The clear hood of a laboratory machine is lifted by two grips on its front, one toward each end. Design that grip. The hood's front is 5 mm acrylic, leaning back 18° from upright, and the grip lies level on it, 42 mm above the lower edge. Two M3 screws come from inside through the acrylic, 76 mm apart, and enter the grip by 5 mm. Someone in gloves may lift the hood with one hand, so one grip takes up to 50 N. It is splashed with alcohol and xylene, and wiped daily. With 300 a year, it should need little work per piece.

The shape can be the same all along, so I make it a section: extruded 6063 aluminium, sawn to 110 mm, drilled and tapped in a jig, and tumbled. Solvents do not attack it, and 300 a year is only 33 m of bar.

The section is 14 mm high. A foot 11 mm wide spreads the screws' clamping on the acrylic. Above it the section narrows to 7 mm and then widens to a 14 mm head, so gloved fingertips hook under 3.5 mm of edge from below or above. The 7 mm waist leaves 2 mm of metal on each side of an M3 thread.

The holes are 7 mm deep, for screws that enter by 5 mm, and do not break through the head. They sit 17 mm from the ends. A 50 N lift is 25 N of shear a screw. As it acts about 9 mm out from the acrylic, it adds 50 x 9 / 5.5 / 2 = 41 N of tension, which is little for an M3 thread 5 mm deep.

CAD program (CadQuery, mm):

```python
"""Hood handle."""

import cadquery as cq

HOOD_HANDLE_L = 110

HANDLE_SECTION = [(5.5, 0), (5.5, 1.5), (3.5, 3.5), (3.5, 8), (7, 10.5), (7, 12.5), (5, 14), (2, 14), (1, 13)]
HANDLE_SECTION = HANDLE_SECTION + [(-y, z) for y, z in HANDLE_SECTION[::-1]]
length = HOOD_HANDLE_L

pull = cq.Workplane("YZ").workplane(offset=-length / 2).polyline(HANDLE_SECTION).close().extrude(length)
bores = (
    cq.Workplane("XY")
    .pushPoints([(s * (length / 2 - 17), 0) for s in (-1, 1)])
    .circle(3 / 2)
    .extrude(7)
)

result = pull.cut(bores)
```
